This part is the frame of a powered shoulder hinge, on top of a tubular strut. Datum: hinge axis; x forward, y up the strut, z outboard.

- Strut: 12 mm tube on x = 0, z = 0, ending at y = -41, secured by a 3 mm cross pin at y = -54.
- Inner hinge bearing: 10 × 19 × 5, from z = -8 to -3. The outer one sits in a cheek plate at z = 15.5, held by M3 screws at (-18, -31) and (-18, -39.5).
- Rope pulley: 56 mm across, z = -2 to 6.
- A cable sheath pushes up through a 10 mm load washer at x = -25, y = -44, z = 2, with 480 N at peak. Its end piece has a 5.1 mm spigot. The 2 mm rope arrives with both ends already fitted.
- Lever: z = 9 to 15, with a 36 mm boss on the hinge and an arm up to 25 mm wide. It swings forward and up, from 15° to 160° off the strut.
- Lever stops: 4 mm pins at (-7.7, -32.1) and (-4.8, 32.6), each with an 8 mm bumper round it above z = 8.5.
- Behind, at z = -9: a cover on M3 screws at (-2, 21) and (-15, -20), and an encoder on M2 screws at x = ±12.8.
- 100 a year.

Bearing, strut and sheath must stay in line under load, so one block of 6061 holds all three, milled in three set-ups.

A 6 mm plate carries the bearing, which is pressed in from the pulley's side against a 1 mm lip. Below the pulley the body thickens to 17.5 mm and takes the tube in a socket 18 mm deep, with 2.5 to 3 mm of wall round it.

The sheath's lug grows out of this thick foot. Its 480 N act about 16 mm from the foot's side; over the 16 mm of height left beside the pulley's clearance, that bends it with about 10 MPa. The sheath's hole is 5.2 mm, and a 3 mm slot opens it outboard: the 2 mm rope can be laid in sideways, but the 5.1 mm spigot cannot come out.

A bridge rises from the foot to z = 15.5 with two M3 threads for the cheek. It stands behind the lever's sweep.

CAD program (FreeCAD, mm):

```python
"""Right fork."""

import math

import FreeCAD as App
import Part
from FreeCAD import Vector

UPPER_D = 12
SHELL_SCREWS = [(-2, 21), (-15, -20)]
LEVER_LOW = 15
LEVER_HIGH = 160
ROPE_R = 25
ROPE_Z = 2
PULLEY_D = 56
TIGHT = 0.02
HOUSED = 0.01
HINGE_BEARING = (10, 19, 5)
FORK_BACK = -9
FORK_FACE = -3
FORK_TOP = 8.5
CHEEK_Z = 15.5
HUB_R = 16
BEARING_LIP = 16
FORK_FOOT, FORK_LUG, FORK_NECK, FORK_REAR, FORK_SOCKET, CROSS_PIN = -59, -44, -24, -30.5, 18, -54
CHEEK_SCREWS, ROPE_SLOT = [(-18, -31), (-18, -39.5)], 3
STOP_AT, STOP_PIN, BUMPER_D = (29, 15.7), 4, 8  # along and across the lever at each end of its range
ENCODER_EARS = 12.8
FERRULE_HOLE = 5.2
PITCH = {2: 0.4, 2.5: 0.45, 3: 0.5, 4: 0.7, 5: 0.8, 6: 1, 10: 1.5}
DOWN = Vector(0, 0, -1)


def polar(r, degrees):
    return Vector(r * math.cos(math.radians(degrees)), r * math.sin(math.radians(degrees)), 0)


def turn_at(a, b, c):
    """The ways into and out of the corner b, and the angle that it turns to the left."""
    way_in = Vector(b[0] - a[0], b[1] - a[1], 0).normalize()
    way_out = Vector(c[0] - b[0], c[1] - b[1], 0).normalize()
    return way_in, way_out, math.atan2(way_in.cross(way_out).z, way_in.dot(way_out))


def outline(z, *corners):
    """A face at height z through corners (x, y) or (x, y, radius)."""
    arcs = []
    for a, b, c in zip(corners[-1:] + corners[:-1], corners, corners[1:] + corners[:1]):
        way_in, way_out, angle = turn_at(a, b, c)
        radius, tip = b[2] if len(b) > 2 else 0, Vector(b[0], b[1], z)
        reach = radius * abs(math.tan(angle / 2))
        inward = (way_out - way_in).normalize()
        middle = tip + inward * (radius / math.cos(angle / 2) - radius)
        arcs.append((tip - way_in * reach, middle, tip + way_out * reach))
    edges = []
    for a, b in zip(arcs, arcs[1:] + arcs[:1]):
        if (a[2] - a[0]).Length > 1e-6:
            edges.append(Part.Arc(*a).toShape())
        if (b[0] - a[2]).Length > 1e-6:
            edges.append(Part.LineSegment(a[2], b[0]).toShape())
    return Part.Face(Part.Wire(edges))


def block(xs, ys, zs):
    return Part.makeBox(xs[1] - xs[0], ys[1] - ys[0], zs[1] - zs[0], Vector(xs[0], ys[0], zs[0]))


def bore(d, deep, at, way=DOWN):
    return [Part.makeCylinder(d / 2, deep, at, way)]


def tapped(m, deep, at, blind=True):
    tools = bore(m, deep, at)
    if blind:
        tools += bore(m - PITCH[m], deep + 2 * PITCH[m], at)
    return tools


def seat(d, deep, at, way=DOWN, tight=TIGHT):
    """A bored or reamed seat with its lead-in; a bearing or pin of size d is a press fit in it."""
    return bore(d - tight, deep, at, way) + [Part.makeCone(d / 2 + 0.3, d / 2 - 0.1, 0.4, at, way)]


def from_above(z, *places):
    return [Vector(x, y, z) for x, y in places]


STOPS = [tuple(polar(STOP_AT[0], a - 90) + polar(STOP_AT[1], a - 90 + side * 90))[:2] for a, side in ((LEVER_LOW, -1), (LEVER_HIGH, 1))]


def fork_body():
    rear, side = FORK_REAR, UPPER_D / 2 + 3
    foot = [(rear, FORK_LUG, 0.5), (-side, FORK_LUG, 4.5), (-side, FORK_FOOT, 1), (side, FORK_FOOT, 1)]
    plate = outline(FORK_BACK, *foot, (side, -21, 6), (HUB_R + 1, -9, 12), (HUB_R + 1, 10, 14), (0.5, 38.5, 5), (-10.5, 38.5, 5), (-HUB_R - 1, 10, 14), (-HUB_R - 1, -8, 8), (rear, -20, 6))
    plate = plate.extrude(Vector(0, 0, FORK_FACE - FORK_BACK))

    thick = FORK_TOP - FORK_FACE
    upper = outline(FORK_FACE, *foot, (side, FORK_NECK), (rear, FORK_NECK)).extrude(Vector(0, 0, thick))
    upper = upper.cut(Part.makeCylinder(PULLEY_D / 2 + 1, thick, Vector(0, 0, FORK_FACE)))
    bumper = Part.makeCylinder(BUMPER_D / 2, thick, Vector(*STOPS[1], FORK_FACE))

    # bridge that carries the cheek
    x, y = CHEEK_SCREWS[0][0], sum(y for _, y in CHEEK_SCREWS) / 2
    bridge = outline(FORK_TOP, (x - 4.5, y - 8, 3), (x + 4.5, y - 8, 3), (x + 4.5, y + 8, 3), (x - 4.5, y + 8, 3))
    bridge = bridge.extrude(Vector(0, 0, CHEEK_Z - FORK_TOP))

    body = plate.fuse(upper).fuse(bumper).fuse(bridge).removeSplitter()

    hinge = Vector(0, 0, FORK_FACE)
    tools = seat(*HINGE_BEARING[1:], hinge, tight=HOUSED)
    tools += bore(BEARING_LIP, FORK_FACE - FORK_BACK, hinge)
    for at in from_above(FORK_TOP, *STOPS):
        tools += seat(STOP_PIN, FORK_TOP - FORK_BACK, at)
    tools += seat(3, FORK_TOP - FORK_BACK, Vector(0, CROSS_PIN, FORK_TOP))
    for at in from_above(CHEEK_Z, *CHEEK_SCREWS):
        tools += tapped(3, 7, at)
    for at in from_above(FORK_FACE, *SHELL_SCREWS):
        tools += tapped(3, FORK_FACE - FORK_BACK, at, blind=False)
    for at in from_above(FORK_FACE, (-ENCODER_EARS, 0), (ENCODER_EARS, 0)):
        tools += tapped(2, FORK_FACE - FORK_BACK, at, blind=False)
    along = Vector(0, 1, 0)
    tools += seat(UPPER_D, FORK_SOCKET, Vector(0, FORK_FOOT, 0), along, 0)
    tools += bore(FERRULE_HOLE, FORK_NECK - FORK_LUG, Vector(-ROPE_R, FORK_LUG, ROPE_Z), along)
    for tool in tools:
        body = body.cut(tool)
    return body


fork = fork_body()
fork = fork.cut(block((-ROPE_R - ROPE_SLOT / 2, ROPE_SLOT / 2 - ROPE_R), (FORK_LUG, FORK_NECK), (ROPE_Z + 2, FORK_TOP)))  # lets the rope in

result = fork.removeSplitter()
Part.show(result)
```
